- A hand lever on a rowing trainer pulls a wire rope. This part carries the rope's end fitting on the lever's right leg.
- The leg is a steel tube 34.9 mm across with 3.2 mm walls. Take its axis as the datum. It may be drilled through.
- The rope runs 66 mm inboard of the datum, square to this part.
- The end fitting is 15.9 mm thick, centred on the rope, and swings on a hardened shoulder screw: shoulder 12 x 25 mm, thread M10 x 16.
- Pull: up to 2,100 N.
- Indoors. Yearly need: 120.

The rope pulls well to the side of the leg, so the joint must resist bending as well as pull. A 22.2 mm S355 bar passes right through the leg and stands 2 mm proud outside, where it can be welded to both walls. At the leg's inner face the arm is 48.5 mm: 2,100 N × 48.5 mm / 1,078 mm³ = 95 MPa.

The bar is turned because everything else sits on its axis. A 12 mm counterbore 8.5 mm deep takes in part of the screw's shoulder, so the shoulder carries the bending and not the M10 thread behind it. That leaves 16.5 mm of shoulder outside for the 15.9 mm fitting, enough to swing freely. With the fitting centred on the rope, the bar comes out 77.2 mm long. The fitting turns on the hardened screw, so nothing wears the lug.

The part in build123d (millimetres):

```python
"""Rope lug. A bar through the lever's right leg. The end fitting's screw stands in its counterbore; nothing rubs on the lug itself.

z = 0 is the bar's outer end, and z runs inboard: the leg's axis lies at z = 19.5 and the rope at z = 85.5.
LEVER_Y is the leg's distance from the trainer's middle plane, and ROPE_Y the rope's place from it, negative to the right.
"""

from math import radians, tan
from build123d import *

TUBE = 34.925
PITCH = {3: 0.5, 4: 0.7, 5: 0.8, 6: 1, 8: 1.25, 10: 1.5, 14: 2}
TAP_DRILL = {3: 2.5, 4: 3.3, 5: 4.2, 6: 5, 8: 6.8, 10: 8.5}
ROPE_Y = -224
LEVER_Y = 290


def less(point, origin):
    return point[0] - origin[0], point[1] - origin[1]


ROPE_LUG_D = 22.225
ROPE_LUG_PROUD = 2
SHOULDER = (12, 25, 10, 16)
SHOULDER_PILOT = 8.5
ROPE_LUG_L = LEVER_Y + TUBE / 2 + ROPE_LUG_PROUD + ROPE_Y - (SHOULDER[1] - SHOULDER_PILOT) / 2


def rounded(points, origin=(0, 0)):
    """A flat outline through (x, y) or (x, y, corner radius)."""
    with BuildSketch() as sketch:
        corners = [less(p, origin) for p in points]
        turn = sum(a[0] * b[1] - a[1] * b[0] for a, b in zip(corners, corners[1:] + corners[:1]))
        Polygon(*(corners if turn > 0 else corners[::-1]), align=None)
        for corner, p in zip(corners, points):
            if len(p) > 2 and p[2]:
                fillet(sketch.vertices().sort_by_distance(corner)[0], p[2])
    return sketch.sketch.faces()[0]


def turned(profile):
    """A body of revolution about z through (diameter, z)."""
    with BuildPart() as body:
        with BuildSketch(Plane.XZ):
            add(rounded([(p[0] / 2, *p[1:]) for p in profile]))
        revolve(axis=Axis.Z)
    return body.part


def ring(bore, d, length, start=0):
    return turned([(bore, start), (d, start), (d, start + length), (bore, start + length)])


def drilled_depth(size, depth):
    return depth + 1.6 * PITCH[size] + 0.2 * size


def thread_hole(size, depth):
    """A blind tapped hole from z = 0 down, with its drill's point."""
    core, tip = TAP_DRILL[size], drilled_depth(size, depth)
    return turned([(0, 0), (size, 0), (size, -depth), (core, -depth), (core, core / 2 * tan(radians(20)) - tip), (0, -tip)])


LUG_THREAD = SHOULDER_PILOT + SHOULDER[3] + 3

with BuildPart() as bar:
    add(ring(0, ROPE_LUG_D, ROPE_LUG_L))
    add([Pos(0, 0, ROPE_LUG_L) * thread_hole(SHOULDER[2], LUG_THREAD), ring(0, SHOULDER[0], SHOULDER_PILOT, ROPE_LUG_L - SHOULDER_PILOT)], mode=Mode.SUBTRACT)

result = bar.part
```
